An air cylinder's aluminium body needs a plate for its type code, 4,000 a year. Its place beside the ports is a flat strip 69 mm long and 9.4 mm wide, between a switch slot and a bevelled corner, with both long edges rounded by 0.5 mm or less. It must stay on and readable in a fixture with dust and traces of grease, at -10 to 60 °C, and must not overhang the slot, where switches are pushed in.

The strip's rounded edges leave about 8.7 mm truly flat, and an edge of the label that lies over the rounding would lift or catch a switch. A label laid by hand strays by about 0.5 mm, and one 8.6 mm wide would have only 0.05 mm to spare a side. So it is 7.5 mm wide, which leaves 0.6 mm a side. A length of 30 mm gives room for one line of type code along the body.

It is self-adhesive polyester (PET) film, 0.1 mm thick. Polyester stands grease and 60 °C, and a film this thin lies close to the metal with little edge to catch. The corners are rounded by 0.5 mm, since sharp ones peel first.

A steel-rule die cuts the outline from the roll. Nothing else holds the label, so the body needs no rivet holes near its pressure wall.

CAD program (CadQuery, mm):

```python
"""Label."""

import cadquery as cq

LABEL_W = 7.5  # leaves 0.6 a side on the flat, for placing by hand
LABEL_H = 30
LABEL_T = 0.1
LABEL_R = 0.5

result = (
    cq.Workplane("XY")
    .rect(LABEL_W, LABEL_H)
    .extrude(LABEL_T)
    .edges("|Z")
    .fillet(LABEL_R)
)
```
